- Carries one drive wheel of an 18 kg site robot and brings it the torque of a gearmotor, through a coupling.
- Datum: outer face of the chassis wall, z outward.
- Two 6001 bearings (12 x 28 x 8) at z = 2 to 10 and 16 to 24, with a 6 mm spacer after each.
- Wheel hub: 12 mm bore, z = 30 to 48, for a 4 x 4 x 14 key. It is drawn tight against the spacer by an M5 screw and a washer.
- Coupling hub: 8 mm D bore, flat 3.5 mm from the axis, z = -15 to -3.5.
- Torque: 5.4 N m peak.
- Wheel load: 87 N at z = 35; allow three times that for kerbs.
- Plaster dust and damp floors.
- Needed: 100 a year.

The axle is one turned piece of 303 stainless, which machines easily and needs no plating on its fits.

A 16 mm collar between z = -3.5 and 2 gives the shoulder. The end screw pulls hub, spacers and both inner rings against it. The shaft ends at 47.5, half a millimetre inside the hub, so the washer presses on the hub and not on the shaft. The bearing seat is 12.01 mm for a light press; beyond it the shaft drops to 11.97 mm, so the hub slides on.

Three times the wheel load is 261 N, 15 mm outside the outer bearing's centre: 3.9 N m, or 23 MPa in 12 mm. The 8 mm stub sees more, about 67 MPa in torsion at 5.4 N m, allowing for its flat.

The keyway is 2.5 mm deep and closed at both ends, so the key stays put during assembly. Flat and keyway are milled in one set-up. The M5 thread is 14 mm deep.

The part in build123d (millimetres):

```python
"""Axle. Its stub has the diameter and the flat of the gearhead's shaft."""

from build123d import *

EDGE = 0.5  # lead-in chamfers
AXLE_D = 12
BEARING_W = 8
BEARING_SEAT_D = 12.01  # m6
SPACER_W = 6
INNER_SPACER_D = 16
BEARING_START = 2  # from the chassis wall outward
BEARING_END = BEARING_START + 2 * BEARING_W + SPACER_W
HUB_START = BEARING_END + SPACER_W
HUB_L = 18
KEY_W = 4
KEY_L = 14
KEYWAY_DEPTH = 2.5
AXLE_END = HUB_START + HUB_L - 0.5
AXLE_SEAT_D, AXLE_TAP, AXLE_SHOULDER = 11.97, 14, -3.5
COUPLING_HUB = 11.5
AXLE_START = AXLE_SHOULDER - COUPLING_HUB
MOTOR_SHAFT_D = 8
MOTOR_FLAT = 3.5


def half_section(points):
    """A turned piece's outline, (radius, z), to be revolved about z."""
    with BuildSketch(Plane.XZ) as sketch:
        Polygon(*points, align=None)
    return sketch.sketch


def discs(frame, points, d):
    with BuildSketch(Plane(frame)) as sketch:
        with Locations(*points):
            Circle(d / 2)
    return sketch.sketch


def pad(frame, w, l, r=0, at=(0, 0)):
    with BuildSketch(Plane(frame)) as sketch:
        with Locations(at):
            RectangleRounded(w, l, r) if r else Rectangle(w, l)
    return sketch.sketch


def holes(frame, points, d, depth):
    """Holes from the frame's face inward, along its -z."""
    extrude(discs(frame, points, d), amount=depth, dir=-Plane(frame).z_dir, mode=Mode.SUBTRACT)


STUB_R = MOTOR_SHAFT_D / 2 - 0.01
AXLE_STUB = [(STUB_R - EDGE, AXLE_START), (STUB_R, AXLE_START + EDGE), (STUB_R, AXLE_SHOULDER), (INNER_SPACER_D / 2, AXLE_SHOULDER)]
AXLE_OUTSIDE = [(INNER_SPACER_D / 2, BEARING_START), (BEARING_SEAT_D / 2, BEARING_START), (BEARING_SEAT_D / 2, BEARING_END), (AXLE_SEAT_D / 2, BEARING_END + 1),
                (AXLE_SEAT_D / 2, AXLE_END - EDGE), (AXLE_SEAT_D / 2 - EDGE, AXLE_END)]
KEY_AT = HUB_START + HUB_L / 2 - 0.5


def drilled(d, z, depth, way):
    """Half section of a blind hole from z along way, with the drill's point."""
    return half_section([(0, z), (d / 2, z), (d / 2, z + way * depth), (0, z + way * (depth + 0.3 * d))])


with BuildPart() as axle:
    revolve(half_section([(0, AXLE_START), *AXLE_STUB, *AXLE_OUTSIDE, (0, AXLE_END)]), Axis.Z)
    extrude(pad(Pos(0, 0, AXLE_START), 2, 10, 0, (MOTOR_FLAT + 1, 0)), amount=COUPLING_HUB, mode=Mode.SUBTRACT)
    revolve(drilled(4.2, AXLE_END, AXLE_TAP + 3, -1), Axis.Z, mode=Mode.SUBTRACT)
    holes(Pos(0, 0, AXLE_END), [(0, 0)], 5, AXLE_TAP)  # M5
    with BuildSketch(Plane.YZ.offset(AXLE_D / 2 - KEYWAY_DEPTH)) as keyway:
        with Locations((0, KEY_AT)):
            SlotOverall(KEY_L, KEY_W, rotation=90)
    extrude(keyway.sketch, amount=5, mode=Mode.SUBTRACT)

result = axle.part
```
